This body holds a 4 inch butterfly valve's seat and stems between pipe flanges 52 mm apart, each with its own eight 5/8-11 bolts on 190.5 mm, straddling the stem axis. From the bore's centre, it grips a 135 mm rubber-banded cartridge by 0.5 mm a side as moulded, keyed by four M6 x 16 screws at 45° to the stems, heads seated at 78 mm; above come a 22 mm bushing (68.5 to 88.5 mm), an O-ring on a 23 mm land at 104, a 6 mm pin 10 mm off axis at 117, an M6 grease nipple in the neck's side at 127, a 24 mm bushing and seal (136.5 to 151.5) and an ISO 5211 F07 face at 155, its flange's rim taking a label's two 2 mm grooved pins at 148.5; below, a 20 mm stem with its O-ring at 93.5 and another 6 mm pin 10 mm off axis at 103. At 13.8 bar the upper bushings carry 8.3 and 2.8 kN and the lower stem 5.5 kN, outdoors; 3,000 a year.

Ductile iron, sand cast and parted on the middle plane, suits a shape that is the same on both sides of it. Walls have 1.5° of draft, the top flange's underside 1°, and a powder coat keeps the weather off.

The ring is 166 mm outside a 134 mm bore. Its 16 mm wall sees only 1.38 × 134/(2 × 16) = 5.8 MPa from the pressure. The lugs are 42 mm deep and tapped through, so each flange's bolts get up to 21 mm. Beside the neck and the bottom boss, neighbouring lugs merge into one block about 107 mm wide.

The bore opens to 135.5 mm at its mouths, to lead the rubber in. The upper stem bore steps from 22 to 23 to 24 mm on the way out, each step with a 30° lead-in. The inner bushing therefore never scrapes the seal's land, and the O-ring doesn't rub the edge of the pin's hole. The lower bore widens to 21.5 mm before its pin hole for the same reason.

CAD program (CadQuery, mm):

```python
"""Body. The origin is the bore's centre, with z along the pipe and y up the stem."""

from math import atan, cos, hypot, radians, sin, tan
import cadquery as cq

DRAFT, LEAD = 1.5, 30  # degrees: of cast walls, and of the lead-ins that seals and bushings pass
FACE_TO_FACE, FACE_D, FACE_SLOPE, BODY_BORE, BODY_MOUTH = 52, 155, 6, 134, 135.5
RING_D, BODY_T, EDGE_R, ROOT_R = 166, 42, 2.5, 5
LUG_PCD, LUGS, LUG_R, LUG_TIP, LUG_FLARE = 190.5, 8, 17, 110, 4
LUG_THREAD = 25.4 * 5 / 8
LUG_ANGLES = [(k + 0.5) * 360 / LUGS for k in range(LUGS)]
PAIR_W, PAIR_Y, PAIR_R, PAIR_SLOPE = 115, 103, 20, 80  # the merged pairs of lugs at neck and boss
BOSS_W, BOSS_Y, BOSS_R = 37, 114, 3.5
NECK_W, NECK_T, NECK_Y, NECK_BLEND, FACE_BLEND = 31, 35, 98, 3, 2
FLANGE_D, FLANGE_Y, TOP_Y, FLANGE_DRAFT = 92, 142, 155, 1
FLANGE_PCD, FLANGE_HOLE, FLANGE_ANGLES = 70, 9, (45, 135, 225, 315)
RECESS_D, RECESS_Y = 55, 151.5  # takes an actuator's spigot
LIP_D, BUSH_SEAT, LAND_D, NECK_BORE, NECK_MOUTH = 20.5, 22, 23, 24, 25
BUSH_Y, LAND_Y, STEP_Y = 68.5, 92, 111  # floors of the bushing's seat, the seal's land and the neck's bore
BOSS_BORE, BOSS_MOUTH, MOUTH_Y = 20, 21.5, 99
PIN_D = 6
PIN_X = -10
UPPER_PIN_Y = 117
LOWER_PIN_Y = -103
SET_COUNTERBORE = 11
SET_ANGLES = (225, 315, 45, 135)
SET_D = 6
SET_L = 16
SET_SHOULDER_R = 78
SET_RELIEF_D, SET_RUNOUT = 6.6, 3  # clears the end of the thread under the head
NIPPLE_D = 6
NIPPLE_Y = 127
LABEL_Y = (FLANGE_Y + TOP_Y) / 2
RIVET_D, RIVET_L, RIVET_ANGLES = 2, 5, (-60, 60)


def polar(r, angle):
    return r * cos(radians(angle)), r * sin(radians(angle))


def lead_in(at, d, mouth):
    """The corners (radius, height) of a cone that leads down into a bore of d from its mouth."""
    return [(d / 2, at - (mouth - d) / 2 / tan(radians(LEAD))), (mouth / 2, at)]


def body_outline():
    """The outline of the casting at its parting plane."""
    inner = PAIR_W / 2 - PAIR_Y / 2 / tan(radians(PAIR_SLOPE))
    pair = [(-PAIR_W / 2, -PAIR_Y), (PAIR_W / 2, -PAIR_Y), (inner, -PAIR_Y / 2), (-inner, -PAIR_Y / 2)]
    x, y = polar(LUG_R, 90 - LUG_FLARE)
    root = y + (x + LUG_R * 1.5) * tan(radians(LUG_FLARE))
    lug = [(x, y), (-LUG_R * 1.5, root), (-LUG_R * 1.5, -root), (x, -y)]
    lug_places = [
        cq.Location((*polar(LUG_TIP - LUG_R, a), 0), (0, 0, 1), a)
        for a in LUG_ANGLES
        if abs(tan(radians(a))) < 1
    ]
    return (
        cq.Sketch()
        .push([cq.Location((0, 0, 0), (0, 0, 1), a) for a in (0, 180)])
        .polygon(pair + pair[:1])
        .reset()
        .vertices("<Y or >Y")
        .fillet(PAIR_R)
        .reset()
        .circle(RING_D / 2)
        .push(lug_places)
        .circle(LUG_R)
        .polygon(lug + lug[:1])
        .reset()
        .clean()
        .vertices()
        .filter(lambda v: abs(hypot(v.X, v.Y) - RING_D / 2) < 0.01 and abs(v.Y) > 1)
        .fillet(ROOT_R)
        .reset()
        .push([(0, LABEL_Y / 2)])
        .rect(NECK_W, LABEL_Y)
        .reset()
        .push([(0, -BOSS_Y / 2)])
        .rect(BOSS_W, BOSS_Y)
        .reset()
        .clean()
        .vertices()
        .filter(lambda v: abs(v.X) < BOSS_W / 2 + 1)
        .fillet(BOSS_R)
        .reset()
    )


def body_casting():
    """The body without its bores and holes, parted at z = 0."""
    body = cq.Workplane("XY").placeSketch(body_outline()).extrude(BODY_T / 2, taper=DRAFT)

    # the neck thins toward the flange
    half = atan((BODY_T - NECK_T) / 2 / (LABEL_Y - NECK_Y))
    sweep_r = (LABEL_Y - NECK_Y) / sin(2 * half)
    thinning = (
        cq.Workplane("YZ")
        .moveTo(NECK_Y, BODY_T / 2)
        .threePointArc(
            (NECK_Y + sweep_r * sin(half), BODY_T / 2 - sweep_r * (1 - cos(half))),
            (LABEL_Y, NECK_T / 2),
        )
        .lineTo(LABEL_Y, BODY_T)
        .close()
        .extrude(PAIR_W, both=True)
    )
    body = body.cut(thinning)
    body = (
        body.edges()
        .filter(lambda e: e.BoundingBox().zmin > 1 and abs(e.Center().x) + abs(e.Center().y - NECK_Y) > 1)
        .fillet(EDGE_R)
    )

    # half of the top flange, its underside drafted
    drop = FLANGE_D / 2 * tan(radians(FLANGE_DRAFT))
    flange_side = (
        cq.Workplane("YZ")
        .polyline([(FLANGE_Y - drop, 0), (TOP_Y + 1, 0), (TOP_Y + 1, FLANGE_D), (FLANGE_Y + drop, FLANGE_D)])
        .close()
        .extrude(FLANGE_D, both=True)
    )
    flange = cq.Workplane("XZ", origin=(0, TOP_Y, 0)).circle(FLANGE_D / 2).extrude(20).intersect(flange_side)
    body = body.union(flange)
    body = (
        body.edges()
        .filter(
            lambda e: abs(e.Center().y - FLANGE_Y) < 1
            and abs(e.Center().x) < NECK_W / 2
            and 1 < e.Center().z < BODY_T / 2
        )
        .fillet(NECK_BLEND)
    )

    raised = (FACE_TO_FACE - BODY_T) / 2
    face = (
        cq.Workplane("XY", origin=(0, 0, BODY_T / 2))
        .circle(FACE_D / 2 + raised * tan(radians(FACE_SLOPE)))
        .extrude(raised, taper=FACE_SLOPE)
    )
    body = body.union(face)
    body = body.edges(cq.selectors.NearestToPointSelector((0, 0, BODY_T / 2))).fillet(FACE_BLEND)
    return body.mirror("XY", union=True)


body = body_casting()

mouth = lead_in(FACE_TO_FACE / 2, BODY_BORE, BODY_MOUTH)
bore = (
    cq.Workplane("XZ")
    .polyline(
        [(0, -FACE_TO_FACE / 2), *[(r, -z) for r, z in reversed(mouth)], *mouth, (0, FACE_TO_FACE / 2)]
    )
    .close()
    .revolve(360, (0, 0, 0), (0, 1, 0))
)
body = body.cut(bore)

lug_holes = (
    cq.Workplane("XY")
    .pushPoints([polar(LUG_PCD / 2, a) for a in LUG_ANGLES])
    .circle(LUG_THREAD / 2)
    .extrude(FACE_TO_FACE, both=True)
)
body = body.cut(lug_holes)

neck_bore = (
    cq.Workplane("XY")
    .polyline(
        [
            (0, 0), (LIP_D / 2, 0), (LIP_D / 2, BUSH_Y), (BUSH_SEAT / 2, BUSH_Y),
            *lead_in(LAND_Y, BUSH_SEAT, LAND_D),
            *lead_in(STEP_Y, LAND_D, NECK_BORE),
            *lead_in(RECESS_Y, NECK_BORE, NECK_MOUTH),
            (RECESS_D / 2, RECESS_Y), (RECESS_D / 2, TOP_Y), (0, TOP_Y),
        ]
    )
    .close()
    .revolve(360, (0, 0, 0), (0, 1, 0))
)
body = body.cut(neck_bore)

boss_bore = (
    cq.Workplane("XY")
    .polyline(
        [
            (0, 0), (BOSS_BORE / 2, 0),
            *[(r, -y) for r, y in lead_in(MOUTH_Y, BOSS_BORE, BOSS_MOUTH)],
            (BOSS_MOUTH / 2, -BOSS_Y), (0, -BOSS_Y),
        ]
    )
    .close()
    .revolve(360, (0, 0, 0), (0, 1, 0))
)
body = body.cut(boss_bore)

flange_holes = (
    cq.Workplane("XZ", origin=(0, TOP_Y, 0))
    .pushPoints([polar(FLANGE_PCD / 2, a) for a in FLANGE_ANGLES])
    .circle(FLANGE_HOLE / 2)
    .extrude(TOP_Y - FLANGE_Y + 1)
)
body = body.cut(flange_holes)

pin_holes = (
    cq.Workplane("XY")
    .pushPoints([(PIN_X, UPPER_PIN_Y), (PIN_X, LOWER_PIN_Y)])
    .circle(PIN_D / 2)
    .extrude(FACE_TO_FACE, both=True)
)
body = body.cut(pin_holes)

set_hole = (
    cq.Workplane("XY")
    .polyline(
        [
            (SET_SHOULDER_R - SET_L, 0),
            (SET_SHOULDER_R - SET_L, SET_D / 2),
            (SET_SHOULDER_R - SET_RUNOUT, SET_D / 2),
            (SET_SHOULDER_R - SET_RUNOUT, SET_RELIEF_D / 2),
            (SET_SHOULDER_R, SET_RELIEF_D / 2),
            (SET_SHOULDER_R, SET_COUNTERBORE / 2),
            (SET_SHOULDER_R + SET_L, SET_COUNTERBORE / 2),
            (SET_SHOULDER_R + SET_L, 0),
        ]
    )
    .close()
    .revolve(360, (0, 0, 0), (1, 0, 0))
)
for a in SET_ANGLES:
    body = body.cut(set_hole.rotate((0, 0, 0), (0, 0, 1), a))

nipple_hole = cq.Workplane("YZ", origin=(0, NIPPLE_Y, 0)).circle(NIPPLE_D / 2).extrude(NECK_W)
body = body.cut(nipple_hole)

rivet_hole = cq.Workplane("XY", origin=(0, LABEL_Y, FLANGE_D / 2)).circle(RIVET_D / 2).extrude(-(RIVET_L + 1))
for a in RIVET_ANGLES:
    body = body.cut(rivet_hole.rotate((0, 0, 0), (0, 1, 0), a))

result = body
```
